- The shoulder servo of a desktop humanoid hangs between two upright torso plates, but its screw faces look sideways, away from them. This part joins the two.
- Datum: a point below the servo; x outward to the arm, z up.
- Servo: axis along x at z = 33.7. Case faces at x = ±18, tail end at z = 3.7, 2 mm screw holes in both faces at y = ±7, z = 6.7.
- Torso plates: inner faces at y = ±18; M2 screws come through at x = ±10, z = 6.7.
- Room: another servo's top lies at z = −0.3, and the torso's skin at x = 19.7.
- Loads: 1.27 N m about the servo's axis at stall; about 0.4 N m from a loaded arm held out sideways.
- Quantity: 6,000 a year.

Four upright faces are needed around one tail, with 4 mm of height beneath it. A shallow tray gives all four: 1.5 mm 5052-H32, stamped, with its sides bent up to 11 mm.

Two cheeks stand 36.1 mm apart and slip over the servo's case. The other two walls have their outer faces 36 mm apart and lie flat on the torso plates, so they also space the plates. At stall each of the four servo screws takes 1.27 / (2 × 0.014) = 45 N.

The outer cheek ends at x = 19.55, only 0.15 mm from the skin, so no screw head can stand there. Its two holes are countersunk to 4 mm; the inner cheek's are plain.

Once the servo is in, no one can hold a nut inside, so the plate walls have 3.6 mm holes for clinch nuts. The corners are relieved so that all four sides bend freely.

The part in CadQuery (millimetres):

```python
"""Cradle."""

import math
import cadquery as cq

REACH = 20  # a bracket's base from its axis
LINK = 47  # shin and upper arm, axis to axis
THIGH = 58
ANKLE_ROLL_Z = 17
ANKLE_Z = ANKLE_ROLL_Z + 2 * REACH
KNEE_Z = ANKLE_Z + LINK
HIP_Z = KNEE_Z + THIGH
HIP_ROLL_Z = HIP_Z + 2 * REACH
SHOULDER_Z = 266
CASE_TAIL = 30
CASE_Z = 18
MOUNT_X = 27
MOUNT_Y = 7
FORK_PLAY = 0.1
FORK_Z = CASE_Z + FORK_PLAY / 2
CLEAR = 2.3
SHEET, BEND_R = 1.5, 1.5
BEND = SHEET + BEND_R
NUT_HOLE = 3.6
CRADLE_Z, CRADLE_SCREW = HIP_ROLL_Z + CASE_TAIL + 0.3, 10
SINK_D = 4


def tray(x, y, span_x, span_y):
    """The base between four flanges, with a relief at each corner."""
    return (
        cq.Workplane("XY")
        .rect(2 * x, 2 * span_y)
        .extrude(SHEET)
        .union(cq.Workplane("XY").rect(2 * span_x, 2 * y).extrude(SHEET))
        .edges("|Z")
        .edges(cq.selectors.BoxSelector((-span_x - 0.1, -span_y - 0.1, -1), (span_x + 0.1, span_y + 0.1, SHEET + 1)))
        .fillet(0.75)
    )


def flange(face, half, high):
    """A bend and its wall, with the wall's outer face at x = face."""
    root, diagonal = face - BEND, math.sqrt(0.5)
    return (
        cq.Workplane("XZ")
        .moveTo(root, 0)
        .threePointArc((root + BEND * diagonal, BEND - BEND * diagonal), (face, BEND))
        .lineTo(face, high)
        .lineTo(face - SHEET, high)
        .lineTo(face - SHEET, BEND)
        .threePointArc((root + BEND_R * diagonal, BEND - BEND_R * diagonal), (root, SHEET))
        .close()
        .extrude(half, both=True)
        .edges("|X")
        .fillet(2)
        .copyWorkplane(cq.Workplane("YZ", origin=(face, 0, 0)))
    )


side, level, high, span = FORK_Z + SHEET, SHOULDER_Z - MOUNT_X - CRADLE_Z, 11, 14.5
mounts = [(-MOUNT_Y, level), (MOUNT_Y, level)]
screws = [(-CRADLE_SCREW, level), (CRADLE_SCREW, level)]

lip = flange(CASE_Z, span, high).pushPoints(screws).hole(NUT_HOLE)
sunk_cheek = flange(side, 11, high).pushPoints(mounts).cskHole(CLEAR, SINK_D, 90)
plain_cheek = flange(side, 11, high).pushPoints(mounts).hole(CLEAR)

result = (
    tray(side - BEND, CASE_Z - BEND, span, 11)
    .union(lip.rotate((0, 0, 0), (0, 0, 1), 90))
    .union(lip.rotate((0, 0, 0), (0, 0, 1), 270))
    .union(sunk_cheek)
    .union(plain_cheek.rotate((0, 0, 0), (0, 0, 1), 180))
    .cut(cq.Workplane("XY").circle(8 / 2).extrude(SHEET))
)
```
